A pawl, 20 mm thick with a 12 mm bore, rocks 12° to each side between two cheeks of a cast lever. This pin carries it. The cheeks are 9.5 mm thick and 21 mm apart, 40 mm over all, with 12 mm holes in line. The pawl loads the pin with 12 kN at each working stroke.

The pin is fitted from the lever's outer side, which is free, after the pawl is in place. It must not work loose or turn in the lever, and it shouldn't stick out on the inner side. It gets little oil.

The pin bends between the cheeks: 6 kN × 10.25 mm on each side gives 61 N m, or 370 MPa at 11.92 mm. Mild steel would bend, and the pawl would wear it. I use case-hardened 16MnCr5, turned from bar.

If both cheeks gripped the pin, it would have to be forced through the pawl and the far hole too. So only the cheek under the head grips, on a seat of 12.04 mm. The rest is 11.92 mm and slides freely through pawl and inner cheek, with 0.08 mm for the pawl to rock on. A chamfer at the tip helps it find the far hole.

The head, 14 mm across and 6 high, stops it at the right depth, and the 40 mm shank then ends flush with the inner cheek. Nothing but the press fit keeps it from backing out, so that fit must be checked at assembly.

CAD program (CadQuery, mm):

```python
"""Pawl pin."""

import cadquery as cq

RUN = 0.08
SOCKET_W = 40
GAP_W = 21
PIN_D = 12
PIN_HEAD = (14, 6)

PIN_SEAT = (SOCKET_W - GAP_W) / 2
PIN_SECTION = [
    ((PIN_D - RUN) / 2, -SOCKET_W),
    ((PIN_D - RUN) / 2, -PIN_SEAT - 0.2),
    (PIN_D / 2 + 0.02, -PIN_SEAT + 0.3),
    (PIN_D / 2 + 0.02, 0),
    (PIN_HEAD[0] / 2, 0),
    (PIN_HEAD[0] / 2, PIN_HEAD[1]),
]
points = [(0, -SOCKET_W), *PIN_SECTION, (0, PIN_HEAD[1])]

body = (
    cq.Workplane("XZ")
    .polyline(points)
    .close()
    .revolve(360, (0, 0), (0, 1))
)
body = body.faces("<Z").edges().chamfer(0.6)
body = body.faces(">Z").edges().chamfer(1)

result = body
```
